- Where it sits: on a fixed 10 mm axle, between the two ball bearings of a track's idler wheel.
- Bearings: 10 × 22 × 6 mm. Their inner rings are 13.8 mm outside; their outer rings begin at 14.4 mm.
- The outer rings are pressed into the wheel from both ends; between them stands a shoulder 5.5 mm wide with an 18 mm bore.
- An M5 screw in the axle's end clamps the inner rings lengthwise, with up to 5 kN.
- The wheel must turn freely however hard that screw is tightened.
- Wet and gritty outside; the bearings have their own seals.
- Six a year.

The screw's 5 kN must pass from one inner ring to the other without going through the balls. A sleeve just as long as the wheel's shoulder, 5.5 mm, is not enough: if it is turned a few hundredths shorter than the shoulder, the screw draws the inner rings together and loads the balls. Its length is therefore 5.55 ± 0.02 mm, and the wheel's designer is asked to hold the shoulder to 5.5 ± 0.02 mm, so that the sleeve is always 0.01 to 0.09 mm the longer.

The first bearing is pressed against the shoulder. The sleeve is set on it over a 10 mm pin, 16 mm long, which keeps their bores in line for the axle and ends short of the punches. The second bearing is then pressed in between flat punches that bear on both rings of each bearing, until its inner ring meets the sleeve. Its outer ring stops just short of the shoulder, so inner and outer rings stand equally far apart.

Its outside is 13.5 mm, just under the inner rings' 13.8, so it bears on most of their faces and cannot touch the outer rings. The bore is 10.2 mm, a loose fit, since the bearings and not the sleeve centre the wheel.

The section is π/4 × (13.5² − 10.2²) = 61 mm², which gives 5,000/61 = 82 MPa. Free-cutting stainless 303 carries that and does not rust. The sleeve is turned from bar and faced to length in a second chucking.

The part in build123d (millimetres):

```python
"""Idler sleeve."""

from build123d import *

UP = (0, 0, 1)
B6900 = (10, 22, 6)
WHEEL_W = 16
FLANGE_T = 1.5
SPACER_D = 13.5
SLEEVE_EXCESS = 0.05  # over the wheel's shoulder; each is held to +-0.02, so that the screw never loads the balls


def at(point, way):
    """A place whose z axis points along way."""
    way = Vector(way)
    return Plane(point, x_dir=(0, 1, 0) if abs(way.X) > 0.5 else (1, 0, 0), z_dir=way).location


def rod(points, way, d, length, mode=Mode.ADD):
    with Locations(*[at(p, way) for p in points]):
        Cylinder(d / 2, length, align=(Align.CENTER, Align.CENTER, Align.MIN), mode=mode)


def taper(points, way, d0, d1, length, mode=Mode.SUBTRACT):
    with Locations(*[at(p, way) for p in points]):
        Cone(d0 / 2, d1 / 2, length, align=(Align.CENTER, Align.CENTER, Align.MIN), mode=mode)


def drill(points, way, d, depth, blind=False):
    rod(points, way, d, depth, Mode.SUBTRACT)
    if blind:
        taper([Vector(p) + Vector(way) * depth for p in points], way, d, 0, 0.3 * d)


bore = B6900[0] + 0.2
outside = SPACER_D
height = WHEEL_W + FLANGE_T - 2 * B6900[2] + SLEEVE_EXCESS
z = 0

with BuildPart() as ring:
    rod([(0, 0, z)], UP, outside, height)
    if bore:
        drill([(0, 0, z)], UP, bore, height)

result = ring.part
```
